- Turns with the pivot shaft of a worm drive. It signals the ends of travel to two inductive switches, and runs against fixed stops if they fail.
- Datum: the shaft's axis and the gear hub's end face.
- Shaft 30 mm, with an open keyseat 8 wide and 3.1 deep. It stands 15 out of the hub; an M30 lock nut, 7 thick and 45 across, needs the last 7. A thread relief, 27.8 across, lies 2.5 to 5.5 out of the hub. The hub is 45 across too.
- Switches: faces at radius 34, range 4 mm on mild steel, each 13° beyond an end of travel, counted from the radial line square to the keyseat. They must trip before the stops, 1° past the ends.
- Stops: 8 mm square bars from radius 25 outward, on the opposite side. At contact, their faces lie 7 mm beside the radial line. The 85° drive has a bar at one end only; at the other, a buffer outside the drive stops its arm.
- Travel: 120° on one drive, 85° on the other; the same part for both.
- Peak torque 100 N m. Dry, indoors. 600 a year.

Two jobs on opposite sides give a disc with two equal lobes. It is laser-cut from 8 mm plate, which fills the space between hub and nut. S235 lets the switches see their full range, and zinc plating keeps rust off.

The lobes' flat ends lie 32 from the axis, and their rounded corners reach 32.5, which leaves 1.5 mm to the switches. The disc between them is at 24, 10 away and out of range. A lobe is 14 wide, so straight in front of a switch's middle, its side comes within 4 mm at asin(7 / 30) = 13.5° ahead of the lobe's middle, and its rounded corner passes radius 32 at 12.2°. That would trip a switch 13° beyond the end between 0.5° before it and 0.8° past it, with the stop at 1°. But a switch also sees metal beside its middle, and can trip earlier; and its 4 mm are for a plate at least 12 square, not for the edge of one 8 thick, so it can trip later too. The last 0.2° is only 0.1 mm at the lobe, so the order is to be tested on each drive. If the stop comes first, the switch must move toward the end of travel.

A tab of 7.8 in the keyseat keeps the zero, but can't take the stop's blow: 100 N m on the 15 mm² that the thread relief leaves it would be about 500 MPa. Friction on the two clamped faces must do that. At 0.15 and a mean radius of 18.8, the nut has to clamp with 18 kN. That is to be tested.

CAD program (FreeCAD, mm):

```python
"""Cam. One lobe trips the switches, and the other meets the end stops; a tab in the keyseat keeps its zero."""

import math

import FreeCAD as App
import Part
from FreeCAD import Vector

SHAFT_D = 30
KEY_W = 8
KEY_DEPTH = 3.1
CAM_T = 8
CAM_BASE = 24
CAM_R = 32
LOBE_W = 14

lobes = Part.makeBox(2 * CAM_R, LOBE_W, CAM_T, Vector(-CAM_R, -LOBE_W / 2, 0))
lobes = lobes.makeFillet(1.5, [e for e in lobes.Edges if e.BoundBox.ZLength > CAM_T / 2])
cam = Part.makeCylinder(CAM_BASE, CAM_T).fuse(lobes).removeSplitter()

# The bore, with the tab left standing in it
bore_r = SHAFT_D / 2 + 0.15
tab_x = KEY_W / 2 - 0.1
tab_y = SHAFT_D / 2 - KEY_DEPTH + 0.3
root_y = math.sqrt(bore_r**2 - tab_x**2)

right_root = Vector(tab_x, root_y, 0)
left_root = Vector(-tab_x, root_y, 0)
left_tip = Vector(-tab_x, tab_y, 0)
right_tip = Vector(tab_x, tab_y, 0)
bore = Part.Wire([
    Part.Arc(right_root, Vector(0, -bore_r, 0), left_root).toShape(),
    Part.LineSegment(left_root, left_tip).toShape(),
    Part.LineSegment(left_tip, right_tip).toShape(),
    Part.LineSegment(right_tip, right_root).toShape(),
])
cam = cam.cut(Part.Face(bore).extrude(Vector(0, 0, CAM_T)))

result = cam
Part.show(result)
```
